- A pair of these, 1300 mm apart, holds a long, thin antenna rod beside the top edge of a satellite.
- Rod: aluminium, 28 mm outside, horizontal, parallel to the wall; it must not slide or turn.
- Datum: the rod's axis. The wall's outer face is 98 mm inboard of it, and the wall's top edge 148 mm below it.
- Two M5 inserts in the wall, one above the other, 168 and 214 mm below the datum.
- A folded solar wing fills the space in front of the wall from 230 mm below the datum downward.
- Load at launch: about 25 N down, and 7 N along the rod.
- Sunlight and deep cold in turn.
- Four a year.

The load at launch is tiny; reach is the task. One piece of 4 mm 5052-H32, laser-cut and bent once, carries the rod 98 mm out and well above its screws.

The blade stands square to the rod. It starts narrow at the bottom, 230 mm below the rod, and leans outward as it rises, so it stays above the folded wing. It ends in a 24 mm radius round a 28.2 mm hole. That leaves 0.1 mm all round for glue, and 8 mm of metal at the narrowest, on the outer edge just below the rod.

The flange is 78 mm high with a 26 mm flat, and has two 5.5 mm holes 46 mm apart. It lies wholly on the wall, below its top edge.

The weak direction is along the rod. There 7 N at 152 mm above the flange gives 1.1 N m. The blade is 49 mm wide at that height, so the stress is about 8 MPa.

Cold asks more of the blade than launch does. The rod is glued into both brackets. If it gets 150 K colder than the wall, it shrinks by 4.6 mm between them and pulls each blade over by 2.3 mm. Even if the rod kept the blade's end from tilting at all, that would give about 84 MPa, and 5052-H32 yields at 160 or more.

The part in CadQuery (millimetres):

```python
"""Rod bracket. x runs out from the wall's outer face, y up and z along the rod; the rod's axis lies at x = 98, y = 230."""

import math
import cadquery as cq

CLEAR = {3: 3.4, 4: 4.5, 5: 5.5, 6: 6.6}  # ISO 273 medium
BOND = 0.1  # glue line

BODY_Y = 1524
RADIATOR_Y = BODY_Y / 2
OMNI_Y = -860
OMNI_Z = 3730
OMNI_D = 28
OMNI_FOOT_Z = 3500
OMNI_T = 4
_ox, _oy = -OMNI_Y - RADIATOR_Y, OMNI_Z - OMNI_FOOT_Z

bend = 2 * OMNI_T  # outer radius of the bend
width = 78  # flange, along the edge
length = 26  # flange, flat part
end_radius = 24.01
end_rise = end_radius - math.sqrt(end_radius**2 - 24**2)

# Sheet with the rod's hole
plate = (
    cq.Workplane("XY")
    .moveTo(bend, 0)
    .lineTo(24, 0)
    .lineTo(_ox + 24, _oy)
    .threePointArc((_ox, _oy + end_rise), (_ox - 24, _oy))
    .lineTo(bend, 95)
    .close()
    .moveTo(_ox, _oy)
    .circle(OMNI_D / 2 + BOND)
    .extrude(OMNI_T)
)

# Flange against the wall, with its bend
c = math.sqrt(0.5)
flange = (
    cq.Workplane("XZ")
    .moveTo(bend, 0)
    .threePointArc((bend - bend * c, bend - bend * c), (0, bend))
    .lineTo(0, bend + length)
    .lineTo(OMNI_T, bend + length)
    .lineTo(OMNI_T, bend)
    .threePointArc((bend - OMNI_T * c, bend - OMNI_T * c), (bend, OMNI_T))
    .close()
    .extrude(-width)
)

screw_holes = (
    cq.Workplane("YZ")
    .pushPoints([(width - u, bend + 15) for u in (16, 62)])
    .circle(CLEAR[5] / 2)
    .extrude(OMNI_T)
)

result = plate.union(flange).cut(screw_holes)
```
